- Hangs the rear of a mower's cutting deck on a crank of its lift.
- Datum: the deck's upper face, 3 mm steel sheet. The crank's 10 mm pin lies across the machine, 36 mm above it.
- The pin must be free to move 12 mm forward and 12 mm back from its middle place, as the deck is levelled and when its rear rides up over a hump.
- Along the pin, between its head and the crank's face, there are 6.5 mm for this part.
- Loads: about 100 N at rest; 820 N upward if the lift jams; 290 N sideways across a 45° bank, at worst all on one part.
- Grass, grit and water; slow movement.
- Yearly need: 1,200.

The pin's travel calls for a slot along the machine: 10.3 mm high for the 10 mm pin and 34.3 mm long, which gives 12 mm each way. The lug is a flat plate round that slot, with 14 mm from the slot's centreline to its top. It widens to a 68 mm foot for the weld on thin sheet.

S235 welds to the deck, and laser cutting makes outline and slot together. A thickness of 5 mm leaves 1.5 mm of play on the pin, so the lug does not bind.

The jam load bends the 8.8 mm strip above the slot: 820 × 34 / 4 / 65 mm³ = 107 MPa. Side load bends the plate across its thickness: 290 × 36 / 283 mm³ = 37 MPa at the foot. Both are under half of yield, so wear in the slot will decide its life.

The model, in build123d:

```python
"""Rear deck lug. The origin is the middle of the slot; x runs along the machine, y points up, and the deck's upper face lies at y = -36.2."""

from math import cos, radians, sin
from build123d import *

def polar(r, angle, about=(0, 0)):
    return about[0] + r * cos(radians(angle)), about[1] + r * sin(radians(angle))


PIVOT_X, PIVOT_Z = (36, 320), 276  # rear, front
ARM_ANGLE = 221
ARM_R = 175
PIN_HOLE = 10.3
HANGERS = [polar(ARM_R, ARM_ANGLE, (x, PIVOT_Z)) for x in PIVOT_X]
DECK_TOP = 125
DECK_LUG_T = 5
DECK_LUG_R = 14
DECK_LUG_FOOT = 44
LEVEL_TRAVEL = 24  # the pin's whole travel along the slot, 12 mm each way


def outline(*corners):
    """A polygon; a third number rounds that corner."""
    clockwise = sum(a[0] * b[1] - a[1] * b[0] for a, b in zip(corners, corners[1:] + corners[:1])) < 0
    with BuildSketch() as sketch:
        Polygon(*[c[:2] for c in corners[:: -1 if clockwise else 1]], align=None)
        for x, y, *radius in corners:
            if radius:
                fillet(sketch.vertices().sort_by_distance((x, y, 0))[0], radius[0])
    return sketch.sketch


def upright_lug(height, foot, radius, hole, t, travel=0):
    """A round-topped lug; its hole is the origin. With travel, the hole is a slot."""
    w, top = (foot + travel) / 2, radius + travel / 2
    with BuildPart() as lug:
        with BuildSketch():
            SlotOverall(2 * top, 2 * radius)
            add(outline((-w, -height), (w, -height), (top, 0), (-top, 0)))
            SlotOverall(hole + travel, hole, mode=Mode.SUBTRACT)
        extrude(amount=t / 2, both=True)
    return lug.part


travel = LEVEL_TRAVEL

result = upright_lug(HANGERS[0][1] - DECK_TOP, DECK_LUG_FOOT, DECK_LUG_R, PIN_HOLE, DECK_LUG_T, travel)
```
